Seven identical uprights, 140 a year, hold up the roof of a washed-down robot cell. Each stands on a tapped foot plate, 100 x 50 mm, and 1,965 mm above that plate it carries a roof rail and a cross member, each 50 wide, side by side across the cell; measured from the foot, its inner face takes a tie 120 high centred at 75 and conveyor bearers 50 high at 320 and, at the rear, 580, while posts at the cell's ends also take window bars centred between 1,020 and 1,515 and 45° braces at 1,485, and a wall panel lies on the outer face. The load is 2.4 kN down and 80 N sideways across the cell at the head, where it may move 0.3 mm.

Box section in 304, 100 x 50 x 4, has the same outline as the foot plate and gives both roof members a seat. Its 100 mm side lies across the cell, the way the head is pushed.

With the head and foot held square by the welded frame, the movement is 80 N x 1,965³ / (12 x 193,000 x 1.39 million mm⁴) = 0.19 mm. Turned the other way the section has a third of that stiffness and would move 0.57 mm. Buckling is remote: even as a free-standing column it would take 57 kN.

The post is a plain length sawn square at both ends. Ties, bearers and panels are welded to its faces, so one length serves all seven places, and no hole lets wash water in.

The model, in CadQuery:

```python
"""Post."""

import cadquery as cq

CELL_H, SKIRT_Z = 2240, 135
BEAM_W, BEAM_H, POST_D, WALL = 50, 120, 100, 4
ROOF_Z = CELL_H - BEAM_H
FOOT_PLATE_T = 20
LEG_Z = SKIRT_Z + FOOT_PLATE_T
length = ROOF_Z - LEG_Z

bore = (
    cq.Workplane("YZ")
    .rect(POST_D - 2 * WALL, BEAM_W - 2 * WALL)
    .extrude(length)
    .edges("|X")
    .fillet(1)
)

result = (
    cq.Workplane("YZ")
    .rect(POST_D, BEAM_W)
    .extrude(length)
    .edges("|X")
    .fillet(WALL + 1)
    .cut(bore)
)
```
